Inside a robot joint a brake wheel spins just above the motor's windings, among loose wires. A guard must keep them apart. Heights count from the flat ring it stands on and is glued to, 91.6 to 101 mm across; angles go round the shaft.

- Wheel: 82 mm across, from 8 to 10 mm up. Its shaft is 54 mm across.
- A fixed 13 mm pin guide at radius 39, 242°, comes down to 11 mm. Its 5 mm pin drops to 7.7 mm to stop the wheel.
- Windings rise to 3 mm. Three motor wires leave them at 4.5 mm and must get out at 75°.
- Five posts, about 8 mm across, stand at radius 52.5 at 55, 90, 180, 300 and 330°.
- A plate lies 18.5 mm up, with a 12 mm wide slot at 0° from radius 45 outward.
- Through that slot a 4.2 mm cable bundle needs a tie point 35.5 mm up, near radius 51.
- Warm, dry, 8,000 a year.

The guard is a shallow cup with an odd outline, made 8,000 times a year beside a warm motor: glass-filled PA6, injection moulded.

Its floor is 1.2 mm thick and lies 5.7 mm above the ring. The motor wires pass beneath it and leave by a 9 mm arch at 75°. The wheel clears the floor by 1.1 mm, the dropped pin by 0.8. A 70 mm hole lets the shaft through.

The wall is 96 mm across inside, 2.5 mm clear of the pin guide. It is 1.5 mm thick at the floor and about 1.1 at the top, as the inside leans by 3° and the outside by 1°. The posts reach into the wall's circle, so it has five gaps 6 mm wide, which the posts themselves close.

At 0° a tongue 9 mm wide and 2 mm thick rises through the plate's slot. A waist 6 mm wide at 35.5 mm keeps the cable tie from sliding. The mould opens along the shaft, so the waist needs a slide that draws outward.

The model, in CadQuery:

```python
"""Shoulder brake guard. Its floor covers the motor leads, its wall keeps all wires from the star, and the bus is tied to its tongue.
The star is the brake wheel, and the bus the cable bundle. The ring that the guard stands on is at z = 13.5."""

import math
import cadquery as cq

DRAFT = 1
POST = 7.5
GUARD_ROUND = 0.6  # in the corner under a brake guard's floor
GUARD_WALL, GUARD_FLOOR, GUARD_GAP, GUARD_ARCH, GUARD_TONGUE = 1.5, 1.2, 6, 9, 2  # cup round the brake star: gaps for the posts, arch for the motor leads, tongue for the bus
HEAT_PLATE = 4
BOARD = 1.6
BOARD_SHIM = 0.4
TIE_BAR, TIE_WAIST, TIE_WAIST_LENGTH, TIE_HEAD = 9, 6, 4, 4.5  # a bar for a cable tie, which its waist keeps in place

# z runs along the joint from output to cap
nose, flange, screw, ring, hat, plate = 81, 7, 5, 33, 4, 8
motor_d, stack, winding, gap_d = 94, 27, 5.5, 70
posts, dowels, leads = (55, 180, 300), (90, 330), 75

z_out = -nose + flange
z_ring = z_out + screw + 1
z_hat = z_ring + ring
z_plate = z_hat + hat
z_seat = z_plate + plate
z_stack = z_seat + 1.5 + winding
z_stack_end = z_stack + stack
z_sleeve = z_stack_end + 2.5
z_leads = z_stack_end + winding + 1.5
z_guard = z_leads + 1.2
z_star = z_leads + 3.5
z_post = z_star + 10.5
z_deck = z_post + HEAT_PLATE
z_board = z_deck + BOARD_SHIM
z_parts = z_board + BOARD
z_port_tie = z_parts + 11
guard_r = motor_d / 2 + 1
guard_top = z_post - 0.4


def tan(degrees):
    return math.tan(math.radians(degrees))


def half_section(points, corner, radius):
    """The corner gets a radius."""
    return (
        cq.Sketch()
        .polygon([*points, points[0]])
        .vertices(cq.selectors.NearestToPointSelector((*corner, 0)))
        .fillet(radius)
        .reset()
    )


def tie_bar(length):
    """It runs along x, from so far before the tie at the origin."""
    return (
        cq.Sketch()
        .push([((TIE_HEAD - length) / 2, 0)])
        .rect(length + TIE_HEAD, TIE_BAR)
        .reset()
        .push([(0, -TIE_WAIST), (0, TIE_WAIST)])
        .rect(TIE_WAIST_LENGTH, TIE_WAIST, mode="s")
        .reset()
        .vertices("not <X")
        .fillet(0.5)
        .reset()
    )


def guard_room():
    """Where the star runs, and the hole for the shaft. The wall leans more inside, where the mould shuts in its gaps."""
    floor, top = z_guard + GUARD_FLOOR, guard_top
    corners = [(0, z_guard), (gap_d / 2, z_guard), (gap_d / 2, floor), (guard_r, floor), (guard_r + (top - floor) * tan(3 * DRAFT), top), (0, top)]
    section = half_section(corners, (guard_r, floor), 0.5)
    return cq.Workplane("XZ").placeSketch(section).revolve(360, (0, 0, 0), (0, 1, 0))


def guard_sleeve():
    """The room under the floor, for the motor leads."""
    corner = (guard_r, z_guard)
    section = half_section([(0, z_sleeve), (guard_r + 0.1, z_sleeve), corner, (0, z_guard)], corner, GUARD_ROUND)
    return cq.Workplane("XZ").placeSketch(section).revolve(360, (0, 0, 0), (0, 1, 0))


def port_tie_place():
    """On the outer face of the guard's tongue, which leans with the wall."""
    wall = cq.Location((guard_r, 0, z_guard), (0, DRAFT, 0))
    return wall * cq.Location((0.4 + GUARD_TONGUE, 0, z_port_tie - z_guard), (0, -90, 0))


height, foot_r = guard_top - z_sleeve, guard_r + GUARD_WALL - 0.1
tongue = (
    cq.Workplane(cq.Plane(port_tie_place()))
    .placeSketch(tie_bar(z_port_tie - z_star))
    .extrude(GUARD_TONGUE)
)
gap = (
    cq.Workplane("XY", origin=(0, 0, z_sleeve))
    .center(math.sqrt(guard_r ** 2 - GUARD_GAP ** 2 / 4) - 0.7 + POST / 2, 0)
    .rect(POST, GUARD_GAP)
    .extrude(height, taper=DRAFT)
)
arch = (
    cq.Workplane("XY", origin=(guard_r, 0, z_sleeve))
    .rect(POST, GUARD_ARCH)
    .extrude(z_guard - z_sleeve, taper=3 * DRAFT)
)

cone = cq.Solid.makeCone(foot_r, foot_r + height * tan(DRAFT), height, cq.Vector(0, 0, z_sleeve))
guard = (
    cq.Workplane(obj=cone)
    .rotate((0, 0, 0), (0, 0, 1), posts[0])
    .cut(guard_sleeve())
    .cut(guard_room())
)
for a in posts + dowels:
    guard = guard.cut(gap.rotate((0, 0, 0), (0, 0, 1), a))
guard = guard.cut(arch.rotate((0, 0, 0), (0, 0, 1), leads)).union(tongue)

result = guard
```
